- Guides one of two hardened ground rods, 12 h6, that keep a small air press straight.
- Housing: an aluminium block 30 mm thick with a 16 H7 hole right through. The two holes are 70 mm apart.
- Both faces of the block must stay clear.
- Motion: 50 mm stroke at 100 mm/s, a few times a minute.
- Load: the press pushes with 245 N, which may land up to 28 mm above or below the rods' plane. The pair shares that moment.
- Dry indoor air, little or no oiling.
- Wanted: 4 a year.

A hardened rod in bare aluminium would wear the hole, so I line it with phosphor bronze. The bush is as long as the block, 30 mm, and flush at both faces.

The off-centre push makes 245 N x 28 mm = 6.9 N m, half for each bush. Over an effective 20 mm that is a couple of about 170 N, or roughly 1 MPa on the bore. That suits slow, nearly dry running.

The outside is turned to 16.06 mm for a press fit. Pressing closes the bore by about 0.04 mm, so I ream it to 12.1 mm, which leaves 0.06 mm of play. Two rods in two bushes need that, or a small error in their spacing would bind them. Turning and reaming are done in one chucking, so bore and outside share an axis. Chamfers of 0.5 mm help it start.

The part in build123d (millimetres):

```python
"""Press bush."""

import math
from build123d import *

EZ = Vector(0, 0, 1)
LEAD_IN = 0.5
GUIDE_YS = (615, 645)
PRESS_ROD_D = 12
PRESS_BUSH_D = 16
HOLE_TABLE = []  # every drilled feature of the piece being built; the machine programs read it


def outline(corners):
    """A sketch through corners (x, y) or (x, y, radius)."""
    with BuildSketch() as sketch:
        with BuildLine():
            Polyline(*[c[:2] for c in corners], close=True)
        make_face()
        for radius in sorted({c[2] for c in corners if len(c) > 2 and c[2]}):
            fillet([v for v in sketch.vertices() if any(c[2:] == (radius,) and math.dist(c[:2], (v.X, v.Y)) < 0.001 for c in corners)], radius)
    return sketch.sketch


def turned(corners, plane=Plane.XY, mode=Mode.ADD):
    """Revolves corners (radius, height[, fillet]) about the plane's normal."""
    side = Plane(plane.origin, plane.x_dir, -plane.y_dir)
    revolve(side * outline(corners), Axis(plane.origin, plane.z_dir), mode=mode)


def note(kind, points, way, d, depth, **more):
    HOLE_TABLE.extend(dict(kind=kind, at=tuple(p), way=tuple(way), d=d, depth=depth, **more) for p in points)


def reamed(points, way, d, depth, through=True):
    """H7 holes with a lead-in."""
    with Locations(*[Plane(p, z_dir=-way) for p in points]):
        CounterSinkHole(d / 2, d / 2 + LEAD_IN, depth, 90)
    note("ream", points, way, d, depth, through=through)


def round_bar(d, length, edge=1):
    """The corners of a plain turned piece with chamfered ends."""
    r = d / 2
    return [(0, 0), (r - edge, 0), (r, edge), (r, length - edge), (r - edge, length), (0, length)]


BUSH_PRESS, BUSH_PLAY = 0.06, 0.1  # pressing closes the bore by 0.04
GUIDE_T = GUIDE_YS[1] - GUIDE_YS[0]
PRESS_BUSH_SECTION = round_bar(PRESS_BUSH_D + BUSH_PRESS, GUIDE_T, 0.5)

with BuildPart() as part:
    turned(PRESS_BUSH_SECTION)
    reamed([(0, 0, GUIDE_T)], -EZ, PRESS_ROD_D + BUSH_PLAY, GUIDE_T)

result = part.part
```
